Customers put a 600 x 400 mm bin on our robot, or bolt on rigs of their own. A rail across each end of the top has to carry both.

Interfaces, from the middle of the top:
- The rail lies on a 3 mm top plate. Screws come from below, M4, through four holes at x 287 and 307, y ±150.
- The bin's end is at x 300; it should rest on at least 15 mm.
- The frame under the plate begins at x 316.5. The rail should reach it.
- Side rails 20 mm high have their inner faces at y ±234. The tops must be level.
- Rigs are bolted on at any place along the rail, M4 or M5, without drilling.

Load: 630 N from a bin that is loaded off-centre, doubled over bumps. Indoors. 120 a year.

Bolting at any place without drilling asks for a slot, and the level top asks for 20 mm of height. I lay 20 x 40 mm slotted profile flat. Its two slots are 20 mm apart, exactly the spacing of the screw rows, so slot nuts underneath take the four M4 screws and two more slots on top are free for rigs.

The 40 mm width covers x 277 to 317. The bin rests on 23 mm of it, and the outer edge just reaches the frame, so the load comes down close to the frame's edge.

The rail is 424 mm long: wider than the 400 mm bin and 22 mm short of the side rail at each end. The load is spread along the plate, so the profile itself is hardly bent.

It is 6063-T6, sawn and anodised. No hole is needed anywhere.

The part in build123d (millimetres):

```python
"""End load rail.

x runs along the rail, which is the brief's y; y runs across its width and z is up.
The origin is the middle of the rail: 297 from the middle of the top, and 10 above the plate.
"""

from build123d import *

SIDES = (-1, 1)  # near and far, or front and rear
CLEAR = {3: 3.4, 4: 4.5, 5: 5.5, 6: 6.6}
HANGING = (Align.CENTER, Align.CENTER, Align.MAX)
PROFILE = 20
SLOT, LIP, CAVITY, SLOT_DEPTH, CORE_BORE, PROFILE_R = 6.2, 1.8, 11, 6.5, 4.2, 1
COUNTERBORE, END_THREAD = 9, 15
END_LOAD_L = 424


def facing(at, way, x=None):
    """A place whose own z points the given way."""
    return Plane(origin=at, x_dir=x, z_dir=way).location


def outline(points, radius=0, plane=Plane.XY):
    """A closed sketch through the points; a third number gives a corner a radius of its own."""
    turning = sum(a[0] * b[1] - b[0] * a[1] for a, b in zip(points, [*points[1:], points[0]]))
    with BuildSketch(plane) as sketch:
        Polygon(*[p[:2] for p in points][:: 1 if turning > 0 else -1], align=None)
        for p in points:
            if r := p[2] if len(p) > 2 else radius:
                fillet(sketch.vertices().sort_by_distance((p[0], p[1], 0))[0], r)
    return sketch.sketch


def drill(places, diameter, depth=None):
    """Holes along -z of each place: blind if a depth is given."""
    with Locations(*places):
        if depth:
            Cylinder(diameter / 2, depth, align=HANGING, mode=Mode.SUBTRACT)
        else:
            Hole(diameter / 2)


def profile_corners(cells=1):
    """The outline of 20 mm slot-6 profile, one or two cells wide, as (x, y, radius)."""
    half, core = PROFILE / 2, PROFILE / 2 - SLOT_DEPTH
    foot = core - 1.05
    wing = [(SLOT / 2, half), (SLOT / 2, half - LIP), (CAVITY / 2, half - LIP), (CAVITY / 2, core + CAVITY / 2 - foot), (foot, core)]
    slot = wing + [(-x, y) for x, y in wing[::-1]]
    reach = (cells - 1) * half
    side = [(reach + y, -x, 0) for x, y in slot] + [(reach + half, half, PROFILE_R)]
    side += [(x + c, y, 0) for c in profile_cores(cells)[::-1] for x, y in slot] + [(-reach - half, half, PROFILE_R)]
    return side + [(-x, -y, r) for x, y, r in side]


def profile_cores(cells):
    return [(k - (cells - 1) / 2) * PROFILE for k in range(cells)]


WIDE_PROFILE_VOID = [(x * i, y * j) for i, j, way in ((1, 1, 1), (-1, 1, -1), (-1, -1, 1), (1, -1, -1)) for x, y in [(6.5, 2.45), (3, 5.95), (3, 8.2)][::way]]


def profile_section(cells=1, plane=Plane.YZ):
    with BuildSketch(plane) as section:
        add(outline(profile_corners(cells)))
        with Locations(*[(c, 0) for c in profile_cores(cells)]):
            Circle(CORE_BORE / 2, mode=Mode.SUBTRACT)
        if cells == 2:
            add(outline(WIDE_PROFILE_VOID), mode=Mode.SUBTRACT)
    return section.sketch


length = END_LOAD_L
counterbored = ()
through = ()
sideways = ()
lead_holes = ()
tapped = False
cells = 2

with BuildPart() as piece:
    extrude(profile_section(cells), length / 2, both=True)
    seats = [Pos(x, 0, PROFILE / 2) for x in counterbored] + [facing((x, PROFILE / 2, 0), (0, 1, 0)) for x in sideways]
    if seats:
        drill(seats, COUNTERBORE, SLOT_DEPTH)
        drill(seats, CLEAR[5])
    if through:
        drill([Pos(x, 0, 0) for x in through], CLEAR[5])
    if lead_holes:
        drill([facing((x, 0, 0), (0, 1, 0)) for x in lead_holes], CLEAR[5])
    if tapped:
        drill([facing((e * length / 2, 0, 0), (e, 0, 0)) for e in SIDES], 5, END_THREAD)

result = piece.part
```
